Each end of a fixed 2 mm hardened axle in a steering servo has to be held in a 4.0 mm hole in glass-filled nylon, at least 2.0 mm deep. At stall the more heavily loaded end carries about 320 N sideways. A steel gear turns on the axle and may rub on the support's face, which must stand 0.3 mm proud of the nylon. The axle is pushed in by hand at assembly. With two in every servo, 100,000 are needed a year.

Straight in the nylon, the axle would press with 320 / (2 x 1.8) = 89 MPa. A bush of 4 mm halves that to 44 MPa and gives the gear a metal face to run on.

Brass C360 suits it: it turns quickly from rod, it knurls, and greased steel runs on it without seizing.

- The shank is 4.04 mm over the knurl, 0.04 mm tight, and 1.8 mm long, so it does not reach the bottom of the hole. A 0.2 mm chamfer leads it in.
- The flange is 4.7 mm across and 0.3 mm thick. It sets the depth when the bush is pressed in, and is the face the gear rubs on.
- The bore is reamed to 2.01 mm, so the axle pushes in by hand with almost no shake. A chamfer at the flange guides it.

The part in build123d (millimetres):

```python
"""Centre bush."""

from build123d import *

STUB_LEAD = 0.15
CENTRE_AXLE_D = 2
BUSH_PLAY = 0.01
BUSH_D, BUSH_L, BUSH_LEAD, FLANGE_D, FLANGE_T, BUSH_PRESS = 4, 1.8, 0.2, 4.7, 0.3, 0.04  # the shank is knurled
axle_d = CENTRE_AXLE_D

# The knurled shank is drawn plain
r, bore = (BUSH_D + BUSH_PRESS) / 2, (axle_d + BUSH_PLAY) / 2
with BuildPart() as part:
    with BuildSketch(Plane.XZ):
        Polygon((bore, -BUSH_L), (r - BUSH_LEAD, -BUSH_L), (r, BUSH_LEAD - BUSH_L), (r, 0), (FLANGE_D / 2, 0), (FLANGE_D / 2, FLANGE_T),
                (bore + STUB_LEAD, FLANGE_T), (bore, FLANGE_T - STUB_LEAD), align=None)
    revolve(axis=Axis.Z)

result = part.part
```
